Please close a narrow gap against dust where one robot link turns past a clamp.

The clamp is a ring in two halves with a flat side face, from 61 to 74 mm radius. Take that face as z = 0. The halves stand 2.5 mm apart at the split. The neighbouring housing's end face lies at z = 1.0, from 71.5 to 75.5 mm radius, and turns at up to 20 rpm, a full turn each way. A stretched rubber band goes round the clamp at 74 mm radius and does the main sealing; your piece backs it up.

The halves come off separately in service, so whatever you fit must come away with them. It must not brake the joint noticeably. Wet wiping, 0 to 50 °C. Each robot has two such seams, so we need four pieces per robot, 20,000 a year.

A 1 mm gap with a slowly turning face wants something soft that follows it with little force. Self-adhesive foam does that, and a steel-rule die cuts it flat in one stroke.

The piece is half a ring, 1.5 mm thick, so the gap squeezes it by a third. It sticks to the clamp half and leaves with it. The outer radius of 73.8 mm stays 0.2 mm inside the clamp's edge, clear of the rubber band. The inner radius is 68 mm. Only the outer 2.3 mm of this width touches the turning face; the rest gives the adhesive more area.

The ends stop 1.25 mm from the centre line, level with the metal, so nothing is pinched when the halves close. That leaves two 2.5 mm openings at the splits, which the rubber band has to cover.

CAD program (CadQuery, mm):

```python
"""Large clamp foam."""

import cadquery as cq

r = 75.5  # barrel
CLAMP_GAP = 2.5
FOAM, FOAM_WIDTH = 1.5, 6
BAND_SEAT = 1.5
clamp_r = r - BAND_SEAT

half = (
    cq.Workplane("XY", origin=(CLAMP_GAP / 2, 0, 0))
    .box(2 * r, 4 * r, 4 * FOAM, centered=(False, True, True))
)

foam = (
    cq.Workplane("XY")
    .circle(clamp_r - 0.2)
    .circle(clamp_r - FOAM_WIDTH)
    .extrude(FOAM)
    .intersect(half)
)

result = foam
```
